- We need 800 a year of the pressure tube for a robot's counterbalance cylinder.
- Datum: the floor of the rear block's recess, on the cylinder's axis.
- Rear block: recess 84.08 mm in diameter, 11 mm deep. Front block: a like recess facing it, its floor at 271.9 mm.
- The blocks are drawn together and press on the tube's ends with at least 46 kN.
- A piston with a sliding seal for a 70 mm bore travels 190 mm inside.
- Oil stands on the front side: 106 bar in work, 160 bar when the safety plug opens. The rear side is vented air.
- The front joint must hold oil, with an O-ring 78 × 3.
- Four rods 12.7 mm thick pass outside, on a 76 mm square round the axis.
- Factory air with dust and spatter.

The tube has to hold 160 bar, guide a seal and stand as a strut between two blocks. Drawn S355 tube of 88.9 mm outside clears the four rods by 2.9 mm and needs no work on its outer skin between the ends. The bore is honed to 70 mm over its whole length for the piston seal.

Each end is turned to a spigot of 83.96 mm, 11.5 mm long in a recess 11 mm deep. The end faces therefore seat first, and the shoulders stay 0.5 mm clear, so the length of 271.9 mm alone sets the spacing.

The O-ring groove is in the front spigot, 3.5 mm wide and centred 6 mm from the end. Its 79.2 mm floor squeezes the 3 mm cord by about a fifth. The wall is thinnest there, 4.6 mm, and at 160 bar the hoop stress is 16 × 35 / 4.6 = 122 MPa, about a third of yield.

The part in CadQuery (millimetres):

```python
"""Cylinder barrel, along z with its front end up. The brief's datum, the floor of the rear block's recess, is at z = 85.1."""

import cadquery as cq

PLAY = 0.04
BORE_D = 70
TUBE_D = 88.9
BOTTOM_X = 58
BOTTOM_T = 38.1
BLOCK_X = 346
SPIGOT_D = 84
SPIGOT_L = 11
TUBE_X = (BOTTOM_X + BOTTOM_T - SPIGOT_L, BLOCK_X + SPIGOT_L)
CHAMFER = 0.5

CORD_GROOVE = (3.5, 2.4)
BARREL_SEAL = BLOCK_X + 5

# the full-diameter tube between the spigots
shoulder_z = (TUBE_X[0] + SPIGOT_L + 0.5, BLOCK_X - 0.5)
body = (
    cq.Workplane("XY", origin=(0, 0, shoulder_z[0]))
    .circle(TUBE_D / 2)
    .extrude(shoulder_z[1] - shoulder_z[0])
    .faces("<Z or >Z")
    .edges()
    .chamfer(CHAMFER)
)

spigots = (
    cq.Workplane("XY", origin=(0, 0, TUBE_X[0]))
    .circle((SPIGOT_D - PLAY) / 2)
    .extrude(TUBE_X[1] - TUBE_X[0])
)

# one honed bore, held by the tie rods
bore = (
    cq.Workplane("XY", origin=(0, 0, TUBE_X[0]))
    .circle(BORE_D / 2)
    .extrude(TUBE_X[1] - TUBE_X[0])
)

# seal groove in the front spigot
groove = (
    cq.Workplane("XY", origin=(0, 0, BARREL_SEAL - CORD_GROOVE[0] / 2))
    .circle(SPIGOT_D / 2 + 1)
    .circle(SPIGOT_D / 2 - CORD_GROOVE[1])
    .extrude(CORD_GROOVE[0])
)

result = (
    body.union(spigots)
    .cut(bore)
    .faces("<Z or >Z")
    .edges()
    .chamfer(CHAMFER)
    .cut(groove)
)
```
